On a small toy drone, a fingertip under the right wing must work a slide switch that sits inside on the circuit board. Take the top of the frame's 0.8 mm thick rim as z = 0, and the middle of its slot as origin, with x inward and y along the travel. The slot is 2.0 mm wide and 11.9 mm long. The rim ends at x = 3.05. Beyond it the switch's knob, 1.3 mm wide, spans x = 3.7 to 5.2 and z = -1.3 to -0.5, and moves 0.75 mm either way from y = -2. Ribs of the cover stand 1.25 mm above the rim; its side wall is at x = -2.4 and hangs to z = -3.6. The finger comes from below and may push with 10 N at the end of travel. Yearly need: 200,000.

The slot, the knob and the finger lie at three different places, so one ABS moulding links them: a plate 6.5 x 10 x 1.1 mm that slides on the rim, under the ribs with 0.15 mm to spare.

A keel 1.8 mm wide and 9.4 mm long runs in the slot. With 0.2 mm of play over that length it can cock only 1.2°, so little of the switch's 1.5 mm stroke is lost. The slot leaves 0.5 mm of overrun at each end, so the switch always reaches its own stop first.

Two fork legs, 1.5 mm apart, straddle the knob and flare at their tips to find it during assembly.

The nub reaches 2.6 mm below the cover's wall. At its root it is 1.8 x 3 mm. A push of 10 N at its tip, 5.1 mm away, gives 51 N mm / 2.7 mm³ = 19 MPa, about half of what ABS bears.

CAD program (CadQuery, mm):

```python
"""Power slider. It lies on the rim, with its keel in the slot, its nub down past the cover's side wall and its fork over the switch's knob; z = 0 is the rim's top."""

import cadquery as cq

WALL = 0.8  # frame, PP
RIM_TOP = 21.4
SWITCH_BODY, SWITCH_KNOB = (2.6, 6.7, 1.4), (1.5, 1.3, 0.8)  # slide switch PCM12
SWITCH_X = -7.4
SWITCH_Y = -2
SLIDER_X = -13.9
SLIDER_L = 10
SLIDER_T = 1.1
FORK_PLAY = 0.1
KEEL_W = 1.8
KEEL_L = 9.4
NUB_L = 3
NUB_Z = 15.2

knob_x = SWITCH_X - SWITCH_BODY[0] / 2 - SLIDER_X
fork_x = (knob_x - SWITCH_KNOB[0] - 0.2, knob_x - 0.3)
gap = SWITCH_KNOB[1] / 2 + FORK_PLAY
keel_z = -WALL - 0.3

plate = (
    cq.Workplane("XY", origin=(-1.6, -SLIDER_L / 2, 0))
    .box(fork_x[1] + 1.6, SLIDER_L, SLIDER_T, centered=False)
    .edges("|Z")
    .fillet(0.5)
)
keel = (
    cq.Workplane("XY", origin=(0, 0, keel_z))
    .box(KEEL_W, KEEL_L, -keel_z, centered=(True, True, False))
    .faces("<Z")
    .edges("|X")
    .chamfer(0.3)
)
nub = (
    cq.Workplane("YX", origin=(0, 0, keel_z))
    .rect(NUB_L, KEEL_W)
    .extrude(keel_z - (NUB_Z - RIM_TOP), taper=1)
    .faces("<Z")
    .edges()
    .chamfer(0.3)
)
slider = plate.union(keel).union(nub)

for side in (-1, 1):
    leg = (
        cq.Workplane("YZ", origin=(fork_x[0], SWITCH_Y, 0))
        .polyline([(side * gap, 0), (side * gap, -1.1), (side * (gap + 0.25), -1.3), (side * (gap + 1), -1.3), (side * (gap + 1), 0)])
        .close()
        .extrude(fork_x[1] - fork_x[0])
    )
    slider = slider.union(leg)

result = slider
```
